A robot joint has cables running through its middle and grease all round them. This part stands still in the turning hub and keeps the two apart. Datum: its seat on the floor of the cable room, depths downward on the joint's axis. The floor is 13 mm thick with a 56 mm bore. The seat has an O-ring, 62 × 2, and four M4 threads on a 76 mm circle. The hub's lip seal, 55 × 68 × 8, sits at depths 55 to 63 and turns at up to 40 rpm; below it the hub's bore is 56 mm. The part goes in from above, through that seal. An input shaft passes 33 mm from the axis. The cables need 40 mm, come in from the side above the seat, and twist and slide as the joint turns. We need 400 a year.

The seal's lip runs on this part for life, so it is C45 with an induction-hardened, ground track of 55 mm. It is turned from hollow bar.

The bore is 47 mm, which gives the cables 7 mm more than they need and leaves a 4 mm wall. At 27.5 mm radius the pipe also clears the input shaft by more than 5 mm.

A pilot of 55.96 mm centres it in the floor. The flange, 86 mm across and 4 thick, covers the O-ring and takes the four M4 screws.

The pipe ends at depth 65, just past the seal. Its lower end tapers at 20° from 55 to 51.3 mm, so it spreads the lip when it is pushed in.

The cables rub over both ends. The mouth is therefore rounded with 3 mm and the lower edge with 1.5 mm.

CAD program (FreeCAD, mm):

```python
"""Cable pipe. Stands still in the gear's hub and keeps the grease out of the cables' way.

The solid stands with its lower end on z = 0 and z runs up, so its seat on the floor is at z = 65.
The sizes named _Z are heights in the whole joint, where that seat is at 116.
"""

import math
import FreeCAD as App
import Part
from FreeCAD import Vector

CLEAR = {4: 4.5, 5: 5.5, 6: 6.6}
EDGE = 0.5  # lead-in and broken edge
SLIP = 0.04  # off the diameter of a pilot
LEAD_IN = {12: 10.2, 14: 12, 55: 51.3, 100: 95}  # DIN 3760: a seal's track, and the small end of the cone that leads the lip onto it
LEAD_IN_ANGLE = 20
PIPE_SEAL = (55, 68, 8)
DECK_Z = 103
PAD_Z = 116
PIPE_BORE, PIPE_Z = 47, 51
PIPE_PILOT_D, PIPE_FLANGE_D, PIPE_FLANGE_T, PIPE_PCD, PIPE_SCREWS = 56, 86, 4, 76, 4
PIPE_MOUTH_R, PIPE_END_R = 3, 1.5  # the cables slide over both


def tan(degrees):
    return math.tan(math.radians(degrees))


def lead_in_length(track):
    return round((track - LEAD_IN[track]) / 2 / tan(LEAD_IN_ANGLE), 1)


def corner(section, k):
    """Corner k of a lathe section as (radius, 0, z) points. A corner is (diameter, z), with its chamfer as a third size."""
    before, here, after = (Vector(section[i % len(section)][0] / 2, 0, section[i % len(section)][1]) for i in (k - 1, k, k + 1))
    if len(section[k]) < 3:
        return [here]
    return [here + (other - here).normalize() * section[k][2] for other in (before, after)]


def levelled(z0, *section):
    """A section that is given at the joint's heights, counted from the piece's own first face."""
    return [(d, z - z0, *rest) for d, z, *rest in section]


def turned(section, rounds):
    """A lathe section, revolved about z. rounds: {corner: radius}."""
    points = [p for k in range(len(section)) for p in corner(section, k)]
    half = Part.Face(Part.makePolygon(points + points[:1]))
    solid = half.revolve(Vector(0, 0, 0), Vector(0, 0, 1), 360)
    for k, radius in rounds.items():
        p = corner(section, k)[0]
        rim = [e for e in solid.Edges
               if isinstance(e.Curve, Part.Circle)
               and abs(e.Curve.Radius - p.x) < 1e-4
               and abs(e.CenterOfMass.z - p.z) < 1e-4]
        solid = solid.makeFillet(radius, rim)
    return solid


def bolt_circle(pcd, count, start=0):
    return [(pcd / 2 * math.cos(a), pcd / 2 * math.sin(a)) for a in (math.radians(start + 360 * k / count) for k in range(count))]


PIPE_HOLES = bolt_circle(PIPE_PCD, PIPE_SCREWS, 180 / PIPE_SCREWS)
PIPE_TOP_Z = PAD_Z + PIPE_FLANGE_T
PIPE_SECTION = levelled(
    PIPE_Z,
    (PIPE_BORE, PIPE_Z), (LEAD_IN[PIPE_SEAL[0]], PIPE_Z), (PIPE_SEAL[0], PIPE_Z + lead_in_length(PIPE_SEAL[0])), (PIPE_SEAL[0], DECK_Z - 2), (PIPE_PILOT_D - SLIP, DECK_Z),
    (PIPE_PILOT_D - SLIP, PAD_Z), (PIPE_FLANGE_D, PAD_Z, EDGE), (PIPE_FLANGE_D, PIPE_TOP_Z, EDGE), (PIPE_BORE, PIPE_TOP_Z))
PIPE_ROUNDS = {0: PIPE_END_R, 1: 0.5, 5: 0.4, 8: PIPE_MOUTH_R}

pipe = turned(PIPE_SECTION, PIPE_ROUNDS)
holes = [Part.makeCylinder(CLEAR[4] / 2, PIPE_FLANGE_T, Vector(x, y, PAD_Z - PIPE_Z)) for x, y in PIPE_HOLES]

result = pipe.cut(holes)
Part.show(result)
```
